Between the gear and the motor of a large robot joint we need a wall that keeps gear grease out of the windings and lines the motor up with the gear.

Take the gear's rear face as zero, with the motor on the plus side. The gear has a recess there of 144 mm diameter, 3.2 mm deep, and its middle is open inside R50. Twelve M6 screws on a 158 mm circle, the first at 15°, run from the gear through this part and the motor's carrier into the housing. Two M3 screws lie on the same circle at 90° and 270°. The carrier has an outer diameter of 170 mm and a bore of 132.05 mm. The motor's coils start at 5.5 mm, between R43 and R63.

A 45 mm shaft turns in the middle at 3,250 rpm, under a 45 x 55 x 7 lip seal. The clamped stack passes up to 805 Nm. Quantity: 3,000 a year.

Both neighbours have to share one axis, so the plate carries a pilot for each. It is turned in 6061-T6 and drilled.

The gear-side pilot is 2.5 mm long and has 0.005 mm of play a side in the gear's recess. It stops 0.7 mm short of the floor, so the plate seats on the gear's face. The motor-side spigot is 4 mm long with a 2 mm wall, and has 0.02 mm a side in the carrier.

The rim between gear and carrier is 3 mm thick. Twelve M6 at 15 Nm press on it with 12 x 12.5 = 150 kN. With friction of 0.15 at R79 that holds 1,780 Nm, over twice the 805 Nm.

Inside the rim the web is 7 mm thick and ends 1 mm from the coils. The seal presses into a 55 mm bore from the gear side and stops on a 1.5 mm lip. A short boss gives that bore its depth, and stands in the gear's open middle.

The model, in CadQuery:

```python
"""Large seal plate. The gear's rear face, the brief's zero, lies at z = 64 here; the motor is toward +z."""

import math
import cadquery as cq

LEAD_IN = 0.5
EDGE = 0.3
SNUG = 0.005  # a side, g5 in H6, ground or fine turned: the seats and pilots at the wave generator and the encoder rings
FINE = 0.02  # a side, IT7, off the motor carrier's pilot; a tenth of it reaches the wave generator
BOND = 0.025  # a side, glue line
CLEARANCE = {3: 3.4, 6: 6.6}

GEAR_SCREWS = 12
GEAR_SCREW_START = 15
KEEPER_ANGLES = (90, 270)
FLEX_WALL = 0.8
PLATE_BACK, PLATE_SPIGOT, PLATE_SPIGOT_WALL = 1.5, 4, 2

flange = 13  # thickness of the output flange
gear_r = 85
bolt_r = 79
gear_nose = 19  # the toothed ring stands out of the bearing by this
race = 28
brim = 4
screw = 6
throat = 72  # radius of the housing's pilot bore
thickness = 3
journal_r = 20
input_seal = (27.5, 7)  # outer radius, width
stator_r = 66

brim_z = flange + gear_nose + race
plate_z = brim_z + brim
can_z = plate_z + thickness
land_r = journal_r + 2.5  # under the lip seal


def polar(r, angle):
    return (r * math.cos(math.radians(angle)), r * math.sin(math.radians(angle)))


seal, front, back = input_seal[0], can_z - input_seal[1] - 1, can_z + PLATE_BACK
nose, tip, recess = brim_z + FLEX_WALL + 0.7, can_z + PLATE_SPIGOT, stator_r - PLATE_SPIGOT_WALL
pilot, spigot = throat - SNUG, stator_r + BOND - FINE

gear_side = [
    (seal + LEAD_IN, front),
    (seal + 3 - EDGE, front),
    (seal + 3, front + EDGE),
    (seal + 3, nose),
    (pilot - EDGE, nose),
    (pilot, nose + EDGE),
    (pilot, plate_z),
    (gear_r, plate_z),
]
motor_side = [
    (gear_r, can_z),
    (spigot, can_z),
    (spigot, tip - EDGE),
    (spigot - EDGE, tip),
    (recess, tip),
    (recess, back),
    (land_r + 1, back),
    (land_r + 1, can_z),
    (seal, can_z),
    (seal, front + LEAD_IN),
]

plate = (
    cq.Workplane("XZ")
    .polyline(gear_side + motor_side)
    .close()
    .revolve(360, (0, 0, 0), (0, 1, 0))
)

gear_holes = (
    cq.Workplane("XY", origin=(0, 0, plate_z))
    .polarArray(bolt_r, GEAR_SCREW_START, 360, GEAR_SCREWS)
    .circle(CLEARANCE[screw] / 2)
    .extrude(thickness)
)
keeper_holes = (
    cq.Workplane("XY", origin=(0, 0, plate_z))
    .pushPoints([polar(bolt_r, a) for a in KEEPER_ANGLES])
    .circle(CLEARANCE[3] / 2)
    .extrude(thickness)
)

result = plate.cut(gear_holes).cut(keeper_holes)
```
